The battery of a racing quadcopter is strapped up against the underside of the frame, and the craft often comes down on it. This pad lies between the two.

- Datum: the centre of the frame's flat lower plate. The plate measures 37 mm both along and across its middle, and reaches farther out at its four corners.
- Battery: 72 x 35 x 30 mm, 150 g, with its length fore and aft and its 35 mm width across. A 16 mm strap draws it up.
- Screw heads, 5.7 mm across and 1.65 mm high, stand down from the plate on two squares about the centre, with 30.5 and 40 mm between neighbours. They must not dent the battery, and must stay within reach of a hex key.
- The battery must not slide under the strap.
- 300 a year, plus spares.

A soft battery must never be pressed on to a screw head, and hard landings need travel. I take 10 mm of self-adhesive foam, which can give about 8 mm before the battery reaches the 1.65 mm heads. Foam also grips the wrapping of the battery, so the strap needn't be drawn hard.

The pad is 32 mm wide and 42 mm long, so it supports nearly the full width of the battery. At 16 mm from the centre its sides pass 1.15 mm inside the outer screw heads. The inner heads lie on its edges, so four round notches of 3.6 mm radius go round them, with 0.75 mm of room, and leave them open to the key. The corners are slightly rounded, so that they don't lift. At front and rear the middle of the pad stands up to 2.5 mm past the plate's edge; the bare adhesive there is dusted with talc, so that it catches no grass.

It is cut from sheet along its outline, which needs no tool of its own.

CAD program (FreeCAD, mm):

```python
"""Battery pad. The origin is in the middle of its battery face, 10 mm below the plate; Z points up to the plate, Y runs fore and aft."""

import FreeCAD as App
import Part
from FreeCAD import Vector

STACK_PITCH = 30.5  # standard flight controller hole square
FOAM_W, FOAM_L, FOAM_T, FOAM_NOTCH, FOAM_CORNER = 32, 42, 10, 3.6, 1.5


def square(pitch):
    return [(x * pitch / 2, y * pitch / 2) for x, y in ((1, -1), (1, 1), (-1, 1), (-1, -1))]


pad = Part.makeBox(FOAM_W, FOAM_L, FOAM_T, Vector(-FOAM_W / 2, -FOAM_L / 2, 0))
for x, y in square(STACK_PITCH):
    notch = Part.makeCylinder(FOAM_NOTCH, FOAM_T, Vector(x, y, 0))
    if x < 0:
        notch.rotate(Vector(x, y, 0), Vector(0, 0, 1), 180)  # keeps the seam outside the foam
    pad = pad.cut(notch)  # round the stack screws' heads
pad = pad.removeSplitter()

# the upright edges, all on the two long sides
corners = [
    e for e in pad.Edges
    if abs(e.CenterOfMass.z - FOAM_T / 2) < 1e-3 and abs(abs(e.CenterOfMass.x) - FOAM_W / 2) < 1e-3
]
pad = pad.makeFillet(FOAM_CORNER / 2, corners)

result = pad
Part.show(result)
```
